A pressure transmitter's main board has its sensitive parts on the underside. They need an earthed screen round them, open below, where a brass ring closes the space.

Taking the underside of the board as datum:
- The board is 1.6 mm thick, with three plated 1.4 mm holes at radius 19.6 mm, 120° apart. The screen is held and earthed there.
- The brass ring's face is 12 mm below and must not be touched.
- Two hexagonal standoffs inside reach out to radius 18.9 mm.
- Ribs of the cover outside reach in to radius 20.3 mm.

There is no load beyond handling. Quantity: 2,000 a year.

Between standoffs and ribs there is a gap of 1.4 mm, so the screen has to be a thin round wall. A strip of 0.3 mm nickel silver does it. The metal takes solder without plating and does not rust.

The strip is laser cut with its three tabs in one piece, then rolled into a sleeve 39.5 mm across. That leaves about 0.5 mm to the standoffs and to the ribs. The seam stays open by 0.5 mm: the tabs hold the sleeve round once they are soldered, so a joint would add work and nothing else.

Each tab is 1 mm wide, which enters a 1.4 mm hole with room for solder, and 2.6 mm long, so that 1 mm stands out above the board. The wall is 11.5 mm high and ends 0.5 mm short of the brass.

The model, in CadQuery:

```python
"""Shield."""

import cadquery as cq

SHIELD_D, SHIELD_T, SHIELD_H, SHIELD_SEAM = 39.5, 0.3, 11.5, 0.5
TAB_W = 1
TAB_H = 2.6
TABS = 3
TAB_ANGLE = 30
TAB_R = (SHIELD_D - SHIELD_T) / 2

# wall, up to the top of the tabs
wall = (
    cq.Workplane("XY", origin=(0, 0, -SHIELD_H))
    .circle(SHIELD_D / 2)
    .circle(SHIELD_D / 2 - SHIELD_T)
    .extrude(SHIELD_H + TAB_H)
)

# solder tabs
outline = (
    cq.Workplane("XY")
    .rect(SHIELD_D + TAB_W, SHIELD_D + TAB_W)
    .extrude(-SHIELD_H)
    .polarArray(TAB_R, TAB_ANGLE, 360, TABS)
    .rect(TAB_W, TAB_W)
    .extrude(TAB_H)
)

seam = (
    cq.Workplane("XY")
    .center(0, TAB_R)
    .rect(SHIELD_SEAM, 2 * SHIELD_T)
    .extrude(-SHIELD_H)
)

result = wall.intersect(outline).cut(seam)
```
